Lower body panel of a robotic mower, from one drive wheel round the nose to the other. Datum: the lawn under the rear axle; x to the tail, z up.

- Shell edge above it, (x, ±y): (-132, 202), (-165, 196.5), (-310, 196.5), (-430, 187), (-464, 100), corners rounded. Height 151; 137.5 at the nose; 127 behind x = -238.
- Shell bosses for 4.2 screws from below, (x, ±y, z): (-434, 137, 156), (-385, 176, 158), (-281, 183, 178), (-148, 186, 186).
- Flank cameras: lower edge z = 134, 77 wide, middle x = -333.
- Charging pads, 48 x 32 at y = ±28, z = 103, front x = -456. Dock contacts of 20 x 12 pass through with some error.
- Wheels: radius 113, axis z = 113.
- Skirt and shell move 10 fore and aft.
- It meets obstacles from 70 high first; about 500 N.
- Sun, rain; 50,000 a year.

ASA keeps its colour in the sun unpainted, and one moulding wraps the whole nose. The wall is 3 thick, but only 1.1 to 1.9 in the recess round the charging windows, and leans 1.5° to leave the mould. At the nose it stands proud of the shell, so obstacles meet it first; its foot is 62 above the lawn there and 52 along the flanks.

An 8 mm ledge under the shell's edge stiffens the top. Hollow towers, 13 across, rise from it to the eight bosses and carry the blow into the shell. Alone they don't suffice at the middle of the nose: the front two stand 274 apart, and 500 N between them makes 500 x 274 / 8 = 17 N m even with both ends held firm, or some 115 MPa in the ledge, where ASA yields near 45. So the chassis' designer is asked for a rubber stop behind the nose's foot, 150 wide and from z = 64 to 82, which the wall meets after 6 of travel and which gives 4 at most under 500 N. Between its ends and the towers 62 remain: held at the tower and leaning on the stop, the skirt bears 3 x 500 x 62 / 16 = 5.8 N m there, or 39 MPa; a stop of 100 would leave 55. Its ends are 12 deep and its bracket 60 wide, to clear the casters, and the bracket takes 500 x 53 = 27 N m up to the chassis' floor at z = 126. Shell and skirt come down over it together, and the ledge ends 53 above it, so it is fitted with the chassis. Until it is there, the nose can't take the blow.

Two windows of 45 x 26 let a contact miss by 12 sideways and 7 in height. Both face forward, so one slide forms them. The wall lies 11 ahead of the pads, and 1 remains after the 10 of travel, but only if that stop keeps the wall from bending.

Notches clear the cameras by 0.4 below and more at the sides. The rear ends stop at x = -130 and lean forward below, 8 clear of the wheels at full travel.

CAD program (build123d, mm):

```python
"""Skirt."""

import math
from functools import cache
from build123d import *

WALL = 3  # the towers' tops, between screw head and boss
THIN = 2.5  # the ledge
DRAFT = 1
SHUT_OFF = 3  # the lean of edges at which a mould's halves shut on each other
SCREW_CLEAR = 4.6
SEAM_Z = 151
SHELL_DRAFT = 2.5
NOSE_X = -464
PLAN = [(141, 80, 250), (92, 197, 6), (30, 202, 300), (-132, 202, 60), (-165, 196.5, 100), (-310, 196.5, 500), (-430, 187, 66), (NOSE_X, 100, 250)]
ARCH_X, TAIL_Z, ARCH_BAND = -130, 200, (9, 0.8)  # the flat band round each arch: its width, and how far it stands out
ARCH = [(ARCH_X, 125), (-126, 152), (-114, 181), (-92, 209), (-65, 228), (-36, 240), (-7, 244), (23, 241.5), (50, 231.5), (70, 218), (87, TAIL_Z)]  # x, z
STEP_X, STEP_Z = (-266, -238), 127  # the seam steps down behind the flank camera
DIP_Y, DIP_Z = (68, 92), 137.5  # and dips at the nose
SKIRT_WALL, SKIRT_PROUD, SKIRT_DRAFT, LEDGE = 3, 2.8, 1.5, 8
SKIRT_Z = (62, 52)  # lower edge at the nose and along the flanks
LIP_HIGH, LIP_END, BEAD, PLATE_PROUD, PLATE_Y, PLATE_BLEND = 12, -371, 0.7, 2.6, 124, 14
BEVEL_X, BEVEL_Z = (-281, -243), 109  # lower edge of the wide bevel behind the camera
PAD_Y, PAD_Z, PAD_WINDOW = 28, 104, (45, 26, 8)
SKIRT_SCREWS = [(-434, 137, 156), (-385, 176, 158), (-281, 183, 178), (-148, 186, 186)]  # x, y, seat
HOOD_X = -333
HOOD_Z = 166
HOOD_BACK = [(41, -32, 9), (27, 24, 8)]  # across and up from the lens
CUT = Mode.SUBTRACT


def tan(degrees):
    return math.tan(math.radians(degrees))


def both(half):
    """An outline that is the same to both sides of the x axis."""
    return [*half, *((x, -y, *rest) for x, y, *rest in reversed(half))]


def across(half):
    """An outline that is the same to both sides of the y axis."""
    return [*half, *((-x, y, *rest) for x, y, *rest in reversed(half))]


def oblong(long, wide, radius=0, x=0, y=0):
    return [(x + a * long / 2, y + b * wide / 2, radius) for a, b in ((1, -1), (1, 1), (-1, 1), (-1, -1))]


def outline(corners, z=0, inset=0, at=Plane.XY):
    """A closed wire through corners (x, y, radius), moved inward by inset."""
    spots = [Vector(c[0], c[1], z) for c in corners]
    hand = math.copysign(1, sum(a.X * b.Y - b.X * a.Y for a, b in zip(spots, spots[1:] + spots[:1])))
    bends = []
    for k, corner in enumerate(corners):
        u, v = (spots[k] - spots[k - 1]).normalized(), (spots[(k + 1) % len(spots)] - spots[k]).normalized()
        turn, left = math.atan2(u.cross(v).Z, u.dot(v)), Vector(-u.Y, u.X)
        tip = spots[k] + (left + Vector(-v.Y, v.X)) * (hand * inset / (1 + u.dot(v)))
        radius = max(corner[2] - inset * hand * math.copysign(1, turn), 0.3) if corner[2:] and corner[2] else 0
        run = radius * math.tan(abs(turn) / 2)
        centre = tip - u * run + left * math.copysign(radius, turn)
        bends.append((tip - u * run, centre + (tip - centre).normalized() * radius, tip + v * run) if radius else (tip,))
    edges = []
    for bend, after in zip(bends, bends[1:] + bends[:1]):
        edges += [Edge.make_three_point_arc(*bend)] if bend[1:] else []
        edges.append(Edge.make_line(bend[-1], after[0]))
    return at * Wire(edges)


def stack(corners, levels, at=Plane.XY):
    """A ruled solid through one outline at levels (z, inset)."""
    return Solid.make_loft([outline(corners, z, inset, at) for z, inset in levels], ruled=True)


def prism(corners, z0, z1, draft=DRAFT, inset=0, at=Plane.XY):
    """The outline holds at z0 and narrows toward z1 by the draft."""
    if not draft:
        return Solid.extrude(Face(outline(corners, z0, inset, at)), at.z_dir * (z1 - z0))
    return stack(corners, [(z0, inset), (z1, inset + abs(z1 - z0) * tan(draft))], at)


def cone(d, z0, z1, spot=(0, 0), draft=DRAFT, at=Plane.XY):
    """A boss or a core pin: d across at z0, and narrowing toward z1."""
    high, foot = abs(z1 - z0), Plane(at.from_local_coords((*spot[:2], z0)), at.x_dir, at.z_dir * math.copysign(1, z1 - z0))
    return Solid.make_cone(d / 2, d / 2 - high * tan(draft), high, foot) if draft else Solid.make_cylinder(d / 2, high, foot)


def bore(d, z0, z1, spot=(0, 0), at=Plane.XY):
    return cone(d, z0, z1, spot, 0, at)


def sides(spots):
    return [(x, s * y, *rest) for x, y, *rest in spots for s in (-1, 1)]


def ramp(v, a, b, soft=4):
    """0 before a and 1 after b, with corners rounded over `soft` to each side."""
    knee = lambda t: max(t, 0) if abs(t) >= soft else (t + soft) ** 2 / (4 * soft)
    return (knee(v - a) - knee(v - b)) / (b - a)


def hood_planes():
    """The flank cameras' places: x along the flank, y up, z outward from the mower's middle."""
    return [Plane((HOOD_X, 0, HOOD_Z), (-s, 0, 0), (0, s, 0)) for s in (-1, 1)]


@cache
def skirt_path():
    """Places along the shell's foot, each with its outward direction, from the left wheel arch round the nose to the right one."""
    plan = outline(both(PLAN))
    nose, half = plan.param_at_point((NOSE_X, 0, 0)), []
    while not half or half[-1][0].X < ARCH_X + 2:
        t = nose - 3.5 * len(half) / plan.length
        way = plan.tangent_at(t)
        half.append((plan.position_at(t), Vector(way.Y, -way.X)))
    return [(Vector(p.X, -p.Y), Vector(n.X, -n.Y)) for p, n in half[:0:-1]] + half


def seam_z(x, y):
    return SEAM_Z - (SEAM_Z - DIP_Z) * (1 - ramp(y, *DIP_Y)) - (SEAM_Z - STEP_Z) * ramp(x, *STEP_X) - (STEP_Z - ARCH[0][1]) * ramp(x, STEP_X[1], ARCH_X + 20)


def skirt_foot(x):
    return SKIRT_Z[0] + (SKIRT_Z[1] - SKIRT_Z[0]) * ramp(x, -440, -320, 20)


def skirt_face(x, y):
    """The skirt's outside from its foot to the seam, as (outward from the plan, z)."""
    seam, foot, bumper, flare = seam_z(x, y), skirt_foot(x), 1 - ramp(x, LIP_END - 2, LIP_END + 2, 2), ramp(x, -172, -134, 8)
    bevel = SEAM_Z - 3.5 - (SEAM_Z - DIP_Z) * (1 - ramp(y, *DIP_Y)) - (SEAM_Z - 3.5 - BEVEL_Z) * ramp(x, *BEVEL_X) - 4 * ramp(x, BEVEL_X[1], ARCH_X)
    lip = foot + 5 + (LIP_HIGH - 5) * bumper
    plate = lip + 1.6 + (DIP_Z - 7.5 - lip - 1.6) * (1 - ramp(y, DIP_Y[0], PLATE_Y))
    blend = plate + 2.5 + PLATE_BLEND * ramp(y, DIP_Y[0], 88) * (1 - ramp(y, PLATE_Y - 12, PLATE_Y + 14))
    at_seam = (SEAM_Z - seam) * tan(SHELL_DRAFT) + 0.2 + ARCH_BAND[1] * ramp(x, ARCH_X - ARCH_BAND[0] - 2, ARCH_X - ARCH_BAND[0] + 2, 2)
    at_bevel = (1 - flare) * (SKIRT_PROUD + (SEAM_Z - bevel) * tan(SKIRT_DRAFT)) + flare * (at_seam + 0.4)
    wall = lambda z, proud=0: (at_bevel + (bevel - z) * tan(SKIRT_DRAFT - 0.7 * flare) + proud, z)
    proud = PLATE_PROUD * bumper
    return [wall(foot, proud + BEAD), wall(lip, proud + BEAD), wall(lip + 0.8, proud), wall(plate, proud), wall(blend), wall(bevel), (at_seam, seam)]


def skirt_section(x, y):
    """The inside stays plain at the nose's foot, where the chassis' stop meets it."""
    face = skirt_face(x, y)
    (edge, seam), behind = face[-1], [(n - SKIRT_WALL, z - 1) for n, z in face[5:2:-1]]
    return [*face, (edge - LEDGE, seam), (edge - LEDGE + 0.1, seam - THIN), (edge - SKIRT_WALL + 0.1, seam - THIN), *behind, (face[0][0] - BEAD - SKIRT_WALL, face[0][1])]


def along_skirt(section):
    """A solid swept along the skirt's path, through a section that changes from place to place."""
    rings = [[p + n * out + Vector(0, 0, z) for out, z in section(p.X, abs(p.Y))] for p, n in skirt_path()]
    rails = [Edge.make_spline(list(spots), parameters=list(range(len(rings)))) for spots in zip(*rings)]
    faces = [Face.make_surface_from_curves(a, b) for a, b in zip(rails, rails[1:] + rails[:1])]
    return Solid(Shell(faces + [Face(Wire.make_polygon(ring)) for ring in (rings[0], rings[-1])])).fix()


def skirt_tower(x, y):
    """The foot of a screw tower: its place on the ledge, facing the wall."""
    p, n = min(skirt_path(), key=lambda s: (s[0] - Vector(x, y)).length)
    return Plane((x, y, seam_z(p.X, abs(p.Y))), n, (0, 0, 1)), (p - Vector(x, y)).length


def pad_windows():
    """Two chamfered windows in one shallow recess."""
    long, high, corner = PAD_WINDOW
    recess = stack(oblong(2 * PAD_Y + long + 2.4, high + 2.4, corner + 1.2, 0, PAD_Z), [(-474, -4.4), (-469.1, 0)], Plane.YZ)
    return [recess, *(stack(oblong(*PAD_WINDOW, s * PAD_Y, PAD_Z), [(-470, -1.6), (-468.2, 0), (-464, 0.2)], Plane.YZ) for s in (-1, 1))]


def skirt_ends():
    """What the wheels take off the skirt."""
    top, foot = 135, SKIRT_Z[1] + 0.6
    heel = ARCH_X - (top - foot) * tan(SHUT_OFF)  # the ends lean a little
    return prism([(ARCH_X, top), (heel, foot, 10), (heel - 12.4, SKIRT_Z[1] - 1), (heel - 18, 20), (-80, 20), (-80, top)], -260, 260, 0, at=Plane.XZ)


def hood_notches():
    wide, low = HOOD_BACK[0][0] - 2, HOOD_BACK[0][1] - 0.4
    return [prism(across([(wide, low, 7), (wide - low * tan(SHUT_OFF), 0)]), 160, 220, 0, at=place) for place in hood_planes()]


with BuildPart() as skirt:
    add(along_skirt(skirt_section))
    for x, y, z in sides(SKIRT_SCREWS):  # hollow screw towers on the ledge
        foot, reach = skirt_tower(x, y)
        add(prism(oblong(reach + 8, 24, 3, (reach - 10) / 2), -3.3, -0.6, 2, at=foot))
        add(cone(13, z, foot.origin.Z - 1, (x, y), -0.6))
        add([cone(9, z - WALL, 100, (x, y), -0.6), bore(SCREW_CLEAR, z - WALL, z, (x, y))], mode=CUT)
    add([skirt_ends(), *hood_notches(), *pad_windows()], mode=CUT)

result = skirt.part
```
